A cover is needed for the electronics in the middle of a small indoor quadcopter. It is visible through the cage. Heights are from the cage's seam, with -y the front.

- It closes a tub 21.8 × 40.4 mm with a round middle of 16.4 mm radius. The tub's edge is at z -5.8 beyond y = ±14.5 and at z -8.2 on both flanks, between arms 5 mm wide on the diagonals. The arms' tops are at z -3.2.
- Four 1.4 × 5 screws from above at (±8.4, ±17.7), heads 2.7 mm wide, into bosses at z -5.8. They must reach at least 3 mm into these.
- Plugs and leads under it rise to about z 5 in the middle.
- Blade tips pass 14.1 mm from the centre at z 4.
- It must clamp a pair of 1.4 mm power wires lying on the board (z -9.2) near x -5, y -17.5.
- It is removed to change a motor.
- Make 30,000 a year.

Leads need height in the middle, while blades sweep close by. A half ball does both: 16.4 mm in radius about z -8.2, it rises to z 8.2 and still leaves about 2 mm to the blade tips. Low flanges, with their tops at z -1.2, cover the tub's front and rear ends.

The rim is stepped to follow the tub's edge, with skirts that come down between the arms, 0.1 mm off them. It closes over leads laid in from above.

The screws stand in wells whose floors are 1.05 mm thick, like the walls. That leaves 3.95 mm of screw in the bosses. A rib 1.1 mm thick reaches down toward the board and squeezes the power wires by 0.25 mm, so a tug doesn't reach the solder.

The cover is on show and needn't flex, so it is injection moulded in ABS, which takes a polish. The cavity's pins form the wells.

The part in build123d (millimetres):

```python
"""Dome."""

from functools import cache
from math import radians, tan
from build123d import *

DRAFT = 0.6
SLOPE = tan(radians(DRAFT))
PLAY = 0.1
CLEAR_D = 1.6
HEAD_ROOM = 2.9
BODY_R = 16.4
BOX_W, BOX_L, BOX_CORNER = 21.8, 40.4, 1.6
TUB_TOP = -3.2
BOX_TOP = -5.8
ARM_FOOT = -8.2
STEP_Y = 14.5  # the dome comes down to BOX_TOP beyond this, and to ARM_FOOT between the arms on either side
ARM_W = 5
DOME_SCREWS = [(x, y) for x in (8.4, -8.4) for y in (17.7, -17.7)]
FLANGE_TOP, DOME_WALL = -1.2, 1.05
WELL_D, WELL_FLOOR = HEAD_ROOM + 2 * DOME_WALL, BOX_TOP + DOME_WALL
RELIEF_AT, RELIEF_T, RELIEF_PINCH = (-5, -17.5), 1.1, 0.25  # a rib pinches the power pair on the board's tongue
BOARD_T = 0.8
BOARD_Z = -10
BOARD_TOP = BOARD_Z + BOARD_T
POWER_D = 1.4
ON_Z, UNDER_Z = (Align.CENTER, Align.CENTER, Align.MIN), (Align.CENTER, Align.CENTER, Align.MAX)


def box_block(z0, z1, inset=0.0):
    """The box that runs through the body from front to rear, drafted from z0 toward z1."""
    with BuildPart() as block:
        with BuildSketch(Plane.XY.offset(z0)):
            RectangleRounded(BOX_W - 2 * inset, BOX_L - 2 * inset, BOX_CORNER - inset)
        extrude(amount=z1 - z0, taper=DRAFT)
    return block.part


def ball_block(z0, z1, inset=0.0):
    """The body's ball between two heights."""
    with BuildPart() as block:
        with Locations((0, 0, ARM_FOOT)):
            Sphere(BODY_R - inset, rotation=(0, 0, 90))
        with Locations((0, 0, z0)):
            Box(3 * BODY_R, 3 * BODY_R, z1 - z0, align=ON_Z, mode=Mode.INTERSECT)
    return block.part


def drafted(u0, u1, width, z0, z1, taper=DRAFT):
    """A block from u0 to u1 along x, drafted from z0 toward z1."""
    with BuildPart() as block:
        with BuildSketch(Plane.XY.offset(z0)):
            with Locations(((u0 + u1) / 2, 0)):
                Rectangle(u1 - u0, width)
        extrude(amount=z1 - z0, taper=taper)
    return block.part


def between_arms(play):
    """The room for the dome's skirt on either side, that far off the arms."""
    apex = (ARM_W / 2 + play - SLOPE * (TUB_TOP - ARM_FOOT)) * 2 ** 0.5
    with BuildPart() as wedges:
        with BuildSketch(Plane.XY.offset(TUB_TOP)):
            Polygon((apex, 0), (apex + BODY_R, -BODY_R), (apex + BODY_R, BODY_R), align=None)
        extrude(amount=ARM_FOOT - TUB_TOP, taper=DRAFT)
        mirror(about=Plane.YZ)
    return wedges.part


def mirrored(half):
    """A closed outline from the corners of its right half."""
    return [*half, *((-x, y) for x, y in reversed(half))]


def dome_block(inset):
    """The dome with its two flanges, solid, less that much of its wall."""
    with BuildPart() as block:
        add([ball_block(ARM_FOOT, BODY_R, inset), box_block(BOX_TOP, FLANGE_TOP - inset, inset)])
    return block.part


def screw_wells(diameter):
    with BuildPart() as wells:
        with BuildSketch(Plane.XY.offset(FLANGE_TOP)):
            with Locations(DOME_SCREWS):
                Circle(diameter / 2)
        extrude(amount=BOX_TOP - FLANGE_TOP, taper=DRAFT)
    return wells.part


def below_dome():
    """All that lies under the dome's stepped rim."""
    skirts = between_arms(PLAY)
    with BuildPart() as below:
        with BuildSketch(Plane.YZ):
            Polygon(*mirrored([(BOX_L, -BOX_L / 2), (BOX_L, BOX_TOP), (STEP_Y, BOX_TOP), (STEP_Y, TUB_TOP)]), align=None)
        extrude(amount=BOX_L, both=True)
        add(skirts, mode=Mode.SUBTRACT)
    return below.part


@cache
def make_dome():
    with BuildPart() as dome:
        add(dome_block(0))
        add(dome_block(DOME_WALL) - screw_wells(WELL_D), mode=Mode.SUBTRACT)
        add(below_dome(), mode=Mode.SUBTRACT)
        add(Pos(*RELIEF_AT) * drafted(-POWER_D, POWER_D - PLAY, RELIEF_T, FLANGE_TOP - DOME_WALL, BOARD_TOP + POWER_D - RELIEF_PINCH))
        with Locations([(x, y, FLANGE_TOP) for x, y in DOME_SCREWS]):
            Cone(HEAD_ROOM / 2 - 0.04, HEAD_ROOM / 2, FLANGE_TOP - WELL_FLOOR, align=UNDER_Z, mode=Mode.SUBTRACT)
            Hole(CLEAR_D / 2, FLANGE_TOP - BOX_TOP)
    return dome.part


result = make_dome()
```
